This panel parts the mill's electrics, in front, from the drive and cooling unit behind. It carries the electrics and the lid's lock, and supports the deck's front. Positions are (x, z) from the machine's middle and the bench, in mm.

Base (z 23) and deck flange (z 305) have M4 threads at x ±45, ±140. Side plates at x ±198.5 have holes at z 55, 215, 375. The console's top sheet lies over the panel, its underside at z 414.5. Base threads and side holes lie 15 before the panel's rear face.

Screws: controller (-125 ±45.5, 220 ±35.5), supply (-30, 215 ±27.5), relay (32, 215 ±23.8), terminals (50 ±44, 85), inverter bracket (84, 184), (84, 284), (108, 234). Controller and supply take M3, the rest M4. The controller's standoffs press into 4.2 holes, the lock's M4 studs into 4.

Lock: bolt 10 square at (-160, 342), set ±2 in height, studs 22 either side. Lid contact: 6.4, (-120, 342). Grommets: 16, (172, 50), (-150, 130). Cable bush: 12 x 10.8, (160, 100). Earth tab: 6.3 x 0.8, welded to the front at (-18, 75), for the lead to the base.

The electrics need air; the inverter weighs 1 kg. 300 a year.

One sheet has to carry these electrics and still reach the lock, 342 mm above the bench. I laser-cut it from 2 mm steel DC01, fold it, weld on the earth tab and powder-coat it. The tab's blade is masked, since paint there would cut the panel off from earth. The program does not draw the tab.

Flanges 24 mm deep turn forward at the bottom and both sides. They stiffen the sheet and give the base and the side plates something to screw to. At the lower corners the flanges stay 3 mm clear of each other in width and in height, so they do not collide when folded.

Two millimetres would hold fewer than three turns of an M4 thread (2 / 0.7 = 2.9). Thirteen holes of 5.4 mm therefore take clinch nuts: seven for the electrics and six for the side plates.

The lock's window is 12 x 15 mm. Above and below the 10 mm bolt that leaves 2.5 mm, enough for its 2 mm of setting. Two rows of fourteen slots, one low and one high, let air through for the electrics. Four pairs of small slots take cable ties.

CAD program (CadQuery, mm):

```python
"""Bulkhead. x and z run as in the brief; the front faces -y and the rear face lies at y = -183."""

import cadquery as cq

SIDES = (-1, 1)
CLEAR = {3: 3.4, 4: 4.5, 5: 5.5, 6: 6.6}
CLINCH = {4: 5.4, 5: 6.4, 6: 8.7}


def grid(across, along, x=0, y=0):
    return [(x + i * across / 2, y + j * along / 2) for j in SIDES for i in SIDES]


WIDTH = 405
FOOT_H = 20
SKIN = 1.5
FRAME_T = 2
BASE_T = 3
CHEEK_T = 4
FLANGE = 24
BASE_TOP = FOOT_H + BASE_T
CONSOLE_X = WIDTH / 2 - CHEEK_T
WALL_X, PAINT = CONSOLE_X - 0.5, 0.3  # room for the paint under the cheeks and in snaps
DECK_Z = 320
DECK_FRONT = -183
CONSOLE_Z = 416
WALL_Y = DECK_FRONT - FRAME_T
SCREW_ROWS = (FOOT_H + 17, DECK_Z - 15)
WALL_SCREWS_X = (-140, -45, 45, 140)
WALL_SCREW_Y, CHEEK_SCREWS_Z = DECK_FRONT - 15, (55, 215, 375)
VENT = (2.4, 60)
LID_GAP = 4
LID_R = 18
LID_Z = DECK_Z + LID_GAP
HINGE_Z = LID_Z + LID_R
LOCK_AT = (-160, HINGE_Z)
BOLT = 10
LOCK_SETTING = 2
LOCK_HOLES = [(-22, 0), (22, 0)]
REED_X = 40
REED_D = 6.4
BOARD_AT = (-125, 220)
BOARD_HOLES = (91, 71)
SUPPLY_AT, RELAY_AT, BRACKET_AT, TERMINALS_AT = (-30, 215), (32, 215), (68, 234), (50, 85)
LOCK_STUDS = [(LOCK_AT[0] + x, LOCK_AT[1]) for x, _ in LOCK_HOLES]
REED_AT = (LOCK_AT[0] + REED_X, LOCK_AT[1])
BRACKET_HOLES = [(16, -50), (16, 50), (40, 0)]
SUPPLY_HOLES = [(0, -27.5), (0, 27.5)]
RELAY_HOLES = [(0, -23.8), (0, 23.8)]
TERMINALS_HOLES = [(-44, 0), (44, 0)]
GROMMETS, GROMMET_HOLE, BUSH_AT, BUSH_HOLE = [(172, 50), (-150, 130)], 16, (160, 100), (12, 10.8)
WALL_TIES = [(110, 45), (-40, 280), (-62, 335), (45, 335)]


def about(middle, points):
    return [(middle[0] + x, middle[1] + y) for x, y in points]


STANDOFFS, BRACKET_SCREWS = grid(*BOARD_HOLES, *BOARD_AT), about(BRACKET_AT, BRACKET_HOLES)
PANEL_SCREWS = about(RELAY_AT, RELAY_HOLES) + about(TERMINALS_AT, TERMINALS_HOLES)

top, toe = CONSOLE_Z - SKIN - 0.5, DECK_FRONT - FLANGE
bend = 2 * FRAME_T  # outer radius
bend_x, bend_y, bend_z = WALL_X - bend, DECK_FRONT - bend, BASE_TOP + bend

# wall and foot flange
wall = (
    cq.Workplane("YZ")
    .moveTo(toe, BASE_TOP)
    .lineTo(bend_y, BASE_TOP)
    .tangentArcPoint((DECK_FRONT, bend_z), relative=False)
    .lineTo(DECK_FRONT, top)
    .lineTo(WALL_Y, top)
    .lineTo(WALL_Y, bend_z)
    .tangentArcPoint((bend_y, BASE_TOP + FRAME_T), relative=False)
    .lineTo(toe, BASE_TOP + FRAME_T)
    .close()
    .extrude(WALL_X - 2 * FRAME_T - 1, both=True)
)

# wall and side flanges
sides = (
    cq.Workplane("XY", origin=(0, 0, top))
    .moveTo(WALL_X, toe)
    .lineTo(WALL_X, bend_y)
    .tangentArcPoint((bend_x, DECK_FRONT), relative=False)
    .lineTo(-bend_x, DECK_FRONT)
    .tangentArcPoint((-WALL_X, bend_y), relative=False)
    .lineTo(-WALL_X, toe)
    .lineTo(-WALL_X + FRAME_T, toe)
    .lineTo(-WALL_X + FRAME_T, bend_y)
    .tangentArcPoint((-bend_x, WALL_Y), relative=False)
    .lineTo(bend_x, WALL_Y)
    .tangentArcPoint((WALL_X - FRAME_T, bend_y), relative=False)
    .lineTo(WALL_X - FRAME_T, toe)
    .close()
    .extrude(-(top - BASE_TOP - 2 * FRAME_T - 1))
)
wall = wall.union(sides)

# openings in the wall
panel = cq.Workplane("XZ", origin=(0, WALL_Y, 0))
for d, points in (
    (CLINCH[4], PANEL_SCREWS + BRACKET_SCREWS),
    (4.2, STANDOFFS),
    (4, LOCK_STUDS),
    (GROMMET_HOLE, GROMMETS),
    (REED_D + PAINT, [REED_AT]),
    (CLEAR[3], about(SUPPLY_AT, SUPPLY_HOLES)),
    (CLEAR[4], [(x, SCREW_ROWS[1]) for x in WALL_SCREWS_X]),
):
    wall = wall.cut(panel.pushPoints(points).circle(d / 2).extrude(-FRAME_T))

bush_flats = panel.center(*BUSH_AT).rect(2 * BUSH_HOLE[0], BUSH_HOLE[1] + PAINT).extrude(-FRAME_T)
bush_hole = panel.center(*BUSH_AT).circle((BUSH_HOLE[0] + PAINT) / 2).extrude(-FRAME_T).intersect(bush_flats)
wall = wall.cut(bush_hole)

# the lock's flange covers it
wall = wall.cut(panel.center(*LOCK_AT).rect(BOLT + 2, BOLT + 2 * LOCK_SETTING + 1).extrude(-FRAME_T))

ties = [(x, z + 4 * side) for x, z in WALL_TIES for side in SIDES]
wall = wall.cut(panel.pushPoints(ties).rect(6, 2.4).extrude(-FRAME_T))

# air for the electrics
vents = [(x + 6 * (i - 6.5), z) for x, z in ((-85, 85), (-135, 283)) for i in range(14)]
wall = wall.cut(panel.pushPoints(vents).slot2D(28, VENT[0], 90).extrude(-FRAME_T))

# screw holes in the flanges
wall = wall.cut(
    cq.Workplane("XY", origin=(0, 0, BASE_TOP))
    .pushPoints([(x, WALL_SCREW_Y) for x in WALL_SCREWS_X])
    .circle(CLEAR[4] / 2)
    .extrude(FRAME_T)
)
wall = wall.cut(
    cq.Workplane("YZ")
    .pushPoints([(WALL_SCREW_Y, z) for z in CHEEK_SCREWS_Z])
    .circle(CLINCH[4] / 2)
    .extrude(CONSOLE_X, both=True)
)

result = wall
```
